Long side member for the welded ring under a robot's load deck. Two per robot, 24 a year. All positions run from the middle of its length.

The ring's corner pieces are 25.4 mm square tube with 2.1 mm wall; the ring's middle line turns 45° at ±452.1 mm, and again at ±508.1 mm, 56 mm further inboard, into the end members. The middle lines of the two long members are 656 mm apart. The deck's end edges lie at ±535 mm and run to 290 mm either side of the robot's middle, where its corners are cut. Cross beams of the same tube butt on the inner face at 0 and ±320 mm. Posts under the two outer beams carry the load on; the middle beam has none.

The deck is screwed down from above along the member's middle: M6 at 0, ±92, ±238 and ±402 mm, and M10 at ±320 mm. The M10 points also lift the whole 150 kg robot, at worst by two of the four. The deck may carry 1,000 N anywhere. The inside of the ring can't be reached once it is welded, and it has no other vent.

Start with the deck load: 1,000 N at mid-length, 640 mm between the beams that stand on posts, gives 160 N m as a simple beam. That is about 160 MPa in a 25.4 × 2.1 mm tube with a 9 mm hole there. At the member's end the load acts 132 mm beyond a beam, which gives about 155 MPa at the 13 mm hole. Where the corner piece meets the end member it acts 188 mm beyond the beam, and 600/656 of it comes to this side: 172 N m, or about 202 MPa at the same hole. At the outer end of the deck's end edge it acts 215 mm beyond the beam, and 618/656 of it comes to this side: 203 N m, or about 238 MPa. 304 yields at about 205 MPa, so the corner pieces' own section, as drawn here, misses the need by this sum. The two long members must have a 3 mm wall, with the same outside and holes: that brings the 13 mm hole down to about 186 MPa. The sum leaves out the help of the deck screwed on top; load the first robot's deck with 1,000 N at the outer end of an end edge and check that no sag stays.

Each end is sawn at 22.5° to share the 45° turn; the outer face is 915 mm long.

Threads cannot be cut usefully in a 2.1 mm wall, so the upper wall is drilled for rivet nuts: seven 9 mm holes for M6 and two 13 mm holes for M10. The M10 nuts have 18 mm flanges, which still seat on the 19.4 mm flat between the tube's rounded edges. Lifting pulls at the cross beams' joints, where the tube is held and hardly bends.

A 3 mm hole in the middle of the underside drains what pickling leaves in the ring, and keeps it vented once the nuts are set.

The model, in CadQuery:

```python
"""Top side."""

from math import radians, tan
import cadquery as cq

SKIN = 1.52
SLAB = 12.7
TOP_TUBE, TOP_WALL, TUBE_R = 25.4, 2.1, 3
MITRE = 22.5
VENT = 3
UP_L = 1070
DECK_SIDE_Y = (-402, -238, -92, 0, 92, 238, 402)
POST_Y = 320
RIVET_NUT = {6: (9, 13, 15), 10: (13, 18, 20)}  # body, flange, length
TOP_L, TOP_CUT = UP_L - 2 * (SKIN + SLAB) - TOP_TUBE, 56


def pierce(d, points, z, reach):
    """Round holes through what lies within reach of the plane."""
    return cq.Workplane("XY", origin=(0, 0, z)).pushPoints(points).circle(d / 2).extrude(reach, both=True)


top = [(RIVET_NUT[6][0], DECK_SIDE_Y), (RIVET_NUT[10][0], (-POST_Y, POST_Y))]

length, w, h, wall = TOP_L - 2 * TOP_CUT, TOP_TUBE, TOP_TUBE, TOP_WALL  # length on the middle line
x, mitre = length / 2, w * tan(radians(MITRE))

bar = cq.Workplane("XY").box(2 * (x + mitre), w, h).edges("|X").fillet(TUBE_R)
bore = (
    cq.Workplane("XY")
    .box(2 * (x + mitre), w - 2 * wall, h - 2 * wall)
    .edges("|X")
    .fillet(TUBE_R - wall)
)
bar = bar.cut(bore)

mitred = (
    cq.Workplane("XY")
    .polyline([(mitre - x, -w), (x - mitre, -w), (x + mitre, w), (-x - mitre, w)])
    .close()
    .extrude(h, both=True)
)
bar = bar.intersect(mitred)

for d, places in top:
    bar = bar.cut(pierce(d, [(place, 0) for place in places], h / 2, 2 * wall))
bar = bar.cut(pierce(VENT, [(0, 0)], -h / 2, 2 * wall))

result = bar
```
